An infrared camera rides on one lower leg of a lunar walker, so that the leg can aim it at the ground. Two of these parts hold it.

- The leg is a plain aluminium tube, 32 mm outside, 1.5 mm wall. It must not be drilled here, because a piston and its guide sit inside.
- The camera's flat base lies 22 mm from the tube's axis. It has M4 threads 9 mm deep, 25.5 mm each side of the axis, in two rows 40 mm apart along the leg. One part serves each row.
- The camera weighs 620 g, centred about 50 mm from the tube's axis. A touchdown at 2.1 m/s, stopped in 35 mm, could jolt it at 63 m/s², about 40 N for the pair.
- Its direction must be adjustable round the tube, then stay put.
- Four parts a year.

With no holes allowed in the tube, friction must hold the camera, so each part is a slit collar. It slides on from the tube's end, turns to aim the camera, and one M4 screw closes it.

I mill it from 7075, 14 mm thick. The bore is 32.02 mm and the slit 4 mm. The ring is 3.5 mm thick at the sides, thin enough to flex shut. Two ears carry the pinch screw 24 mm from the axis, with a 4.5 mm hole in one and the thread in the other.

Each collar must resist 20 N at 50 mm, a twist of 1 N m. If the screw pulls only 1 kN, two sides at a friction of 0.1 grip with 200 N at 16 mm radius, or 3.2 N m.

On top is a flat bar, 63 mm long and 10 mm thick at the screws, whose face lies 22 mm from the axis. The camera's screws pass up through 4.5 mm holes in it, so they can be reached from the tube's side.

CAD program (FreeCAD, mm):

```python
"""Shank clamp. A slit collar; the camera lies on its top."""

import math
import FreeCAD as App
import Part
from FreeCAD import Vector

CLEAR = {3: 3.4, 4: 4.5, 5: 5.5, 6: 6.6, 8: 9, 10: 10.5}
SHANK_D = 32
CLAMP_W = 14
CLAMP_H = 22
CLAMP_SCREWS = 25.5
PINCH_Y = -24


def rounded(*points):
    """An outline through (x, y, corner radius)."""
    corners = []
    for before, (x, y, r), after in zip(points[-1:] + points, points, points[1:] + points[:1]):
        here = Vector(x, y, 0)
        a, b = ((Vector(p[0], p[1], 0) - here).normalize() for p in (before, after))
        angle = a.getAngle(b) / 2
        reach = r / math.tan(angle)
        middle = (a + b).normalize() * (r / math.sin(angle) - r)
        corners.append((here + a * reach, here + middle, here + b * reach))
    edges = []
    for corner, after in zip(corners, corners[1:] + corners[:1]):
        edges.append(Part.Arc(*corner).toShape())
        edges.append(Part.LineSegment(corner[-1], after[0]).toShape())
    return Part.Face(Part.Wire(edges))


wide, r, ear = CLAMP_SCREWS + 6, SHANK_D / 2, 8
side = [(ear, PINCH_Y - 6, 2), (ear, -r - 2, 3), (r + 3.5, -9, 12), (r + 3.5, CLAMP_H - 10, 2.1), (wide, CLAMP_H - 10, 2), (wide, CLAMP_H, 2)]
outline = rounded(*side, *[(-x, *rest) for x, *rest in side[::-1]])
outline.translate(Vector(0, 0, -CLAMP_W / 2))
clamp = outline.extrude(Vector(0, 0, CLAMP_W))

# The bore's seam is turned into the slit
shank = Part.makeCylinder(r + 0.01, CLAMP_W + 2, Vector(0, 0, -CLAMP_W / 2 - 1))
shank.rotate(Vector(0, 0, 0), Vector(0, 0, 1), -90)
clamp = clamp.cut(shank)
clamp = clamp.cut(Part.makeBox(4, SHANK_D * 2, CLAMP_W + 2, Vector(-2, -SHANK_D * 2, -CLAMP_W / 2 - 1)))

for x in (-CLAMP_SCREWS, CLAMP_SCREWS):
    clamp = clamp.cut(Part.makeCylinder(CLEAR[4] / 2, 10, Vector(x, CLAMP_H, 0), Vector(0, -1, 0)))
for d, way in ((CLEAR[4], 1), (4, -1)):
    clamp = clamp.cut(Part.makeCylinder(d / 2, ear, Vector(way * ear, PINCH_Y, 0), Vector(-way, 0, 0)))

result = clamp.removeSplitter()
Part.show(result)
```
